- The piece is the pressure wall of a flat air cylinder, and its piston's running surface.
- Piston bore: round-ended, 83 x 42 mm. O-rings and a plastic guide band rub on it over a stroke of about 45 mm.
- Length between the two end caps: 80 mm.
- Caps: 104 x 52 mm, each with a spigot of 82.8 x 41.8 mm, 4 mm deep. Each cap's face seal needs a flat land from 1.2 to 3.2 mm outside the bore.
- Four M5 screws run from cap to cap at x = ±46, y = ±19 mm from the bore's centre, x along its longer side.
- Nothing may pass y = ±26, where the fixture's plate lies.
- Up to 8 bar inside; spatter and dust outside.
- Make 1,000 a year.

The section is the same from end to end, and a round-ended bore is slow to machine, so the barrel is a precision extrusion in 6063-T6. It is sawn, faced to 80 mm and hard-anodised by 25 µm, which gives the seals a hard surface.

The outside is 103 x 51 mm, half a millimetre inside the caps on every side. That leaves 4.5 mm of wall on the flat sides, enough for the face seal's land. These flats bend under pressure and are the place to watch in the proof test.

The screws lie in open channels 7 mm wide along the narrow edges. Closed holes would need thin, long cores in the die. A lip of the broad face, 3 mm thick, reaches over most of each screw on the fixture's side. Both mouths of the bore have 0.8 mm chamfers, which lead the piston's seals in.

The part in build123d (millimetres):

```python
"""Barrel."""

from build123d import *

OUTER_T, GUIDE_T, CORE_T = 8, 8, 10  # plates in each half of the clamp's body, which is as thick as the caps
INSIDE = CORE_T + GUIDE_T
HALF = INSIDE + OUTER_T  # bore's centre to the fixture's plate
CAP_W = 104
BARREL_L = 80
BARREL_IN = 0.5
TIE_M = 5
TIE_X = 46
TIE_Y = 19
TIE_ROOM = 3.5
TIE_LIP = 47
BORE_L, BORE_W, BORE_LEAD = 83, 42, 0.8  # round-ended, drawn to H11, with the area of a 63 bore


def outline(corners):
    """A polygon through (x, y, radius) corners."""
    with BuildSketch() as sketch:
        Polygon(*[corner[:2] for corner in corners], align=None)
        for x, y, radius in corners:
            if radius:
                fillet(sketch.vertices().sort_by_distance((x, y, 0))[0], radius)
    return sketch.sketch


def oval(grow=0.0):
    """The cylinder's bore, larger by grow a side."""
    with BuildSketch() as sketch:
        SlotOverall(BORE_L + 2 * grow, BORE_W + 2 * grow)
    return sketch.sketch


def barrel_corners():
    """The extruded section: along each corner a tie screw lies in a channel, under a lip of the broad face."""
    x, y, floor, low, high = CAP_W / 2 - BARREL_IN, HALF - BARREL_IN, TIE_X - TIE_ROOM, TIE_Y - TIE_ROOM, TIE_Y + TIE_ROOM
    quarter = [(x, low, 0.8), (floor, low, TIE_M / 2), (floor, high, TIE_M / 2), (TIE_LIP, high, 0.8), (TIE_LIP, y, 0.8)]
    half = quarter + [(-u, v, r) for u, v, r in quarter[::-1]]
    return half + [(-u, -v, r) for u, v, r in half]


with BuildPart() as barrel:
    extrude(outline(barrel_corners()), BARREL_L)
    extrude(oval(), BARREL_L, mode=Mode.SUBTRACT)
    ends = barrel.faces().filter_by(Plane.XY)
    chamfer([edge for face in ends for edge in face.inner_wires()[0].edges()], BORE_LEAD)

result = barrel.part
```
